We need the foot that ties a steel column to the base plate of a talking bust. Take the plate's top face and the column's axis as datum. The plate is 5 mm thick and has four 4.5 mm holes at 45° on a 31 mm circle, countersunk below for M4 x 10 screws. The column stands on the plate. It is 15.03 mm across where it enters the foot and has a 4 mm cross hole, 12 mm up, for a spring pin 20 mm long. A 20 N push on the face reaches the column 204 mm above the plate, so 4.1 N m at the plate, and twists it by up to 3.3 N m. Stalled drives can lift it with 360 N. The column must neither rock nor turn. Servos nearby leave a radius of 30 mm free. Dry indoor use. One is needed a year.

The foot has to hold an upright column against 4.1 N m and keep it from turning. Everything but the screw holes and the pin hole lies on one axis, so I turn it from 6061-T6 bar.

The flange is 40 mm across. If it tips about its edge, the two far screws pull 31 mm from that edge, and each carries 4.1 / (2 × 0.031) = 66 N, plus 90 N of lift: little for M4. At 6 mm thick it takes the 5 mm of screw that comes through the plate, with the threads cut right through.

The hub tapers from 24 mm across at the flange to 22 mm below its top chamfer, and ends 19 mm above the plate. Its 15 mm reamed bore grips the column by 0.03 mm, with at least 3.5 mm of wall round it up to that chamfer. The 20 mm pin stays inside the hub, and 5 mm of metal remains above its hole. The press fit stops the rocking, and the pin makes sure that the column can't turn or lift.

The model, in FreeCAD:

```python
"""Column foot."""

import math

import FreeCAD as App
import Part
from FreeCAD import Vector

COLUMN_D = 15
FOOT_D, FOOT_T, FOOT_HUB, FOOT_H, FOOT_PCD, FOOT_PIN = 40, 6, 22, 19, 31, 12
JOINT_PIN = 4


def polar(radius, angle):
    return radius * math.cos(math.radians(angle)), radius * math.sin(math.radians(angle))


def circle_of(count, pitch_circle, first=45):
    return [polar(pitch_circle / 2, first + 360 * k / count) for k in range(count)]


def turned(profile):
    """A profile of (radius, z), turned about z."""
    points = [Vector(r, 0, z) for r, z in profile]
    face = Part.Face(Part.makePolygon(points + points[:1]))
    return face.revolve(Vector(0, 0, 0), Vector(0, 0, 1), 360)


FOOT = [(COLUMN_D / 2, 0), (FOOT_D / 2, 0), (FOOT_D / 2, FOOT_T - 0.5), (FOOT_D / 2 - 0.5, FOOT_T), (FOOT_HUB / 2 + 1, FOOT_T), (FOOT_HUB / 2, FOOT_H - 1), (FOOT_HUB / 2 - 1, FOOT_H), (COLUMN_D / 2, FOOT_H)]

foot = turned(FOOT)
holes = [Part.makeCylinder(4 / 2, FOOT_T, Vector(x, y, 0)) for x, y in circle_of(4, FOOT_PCD)]
holes.append(Part.makeCylinder(JOINT_PIN / 2, 2 * FOOT_D, Vector(-FOOT_D, 0, FOOT_PIN), Vector(1, 0, 0)))
for hole in holes:
    foot = foot.cut(hole)

result = foot.removeSplitter()
Part.show(result)
```
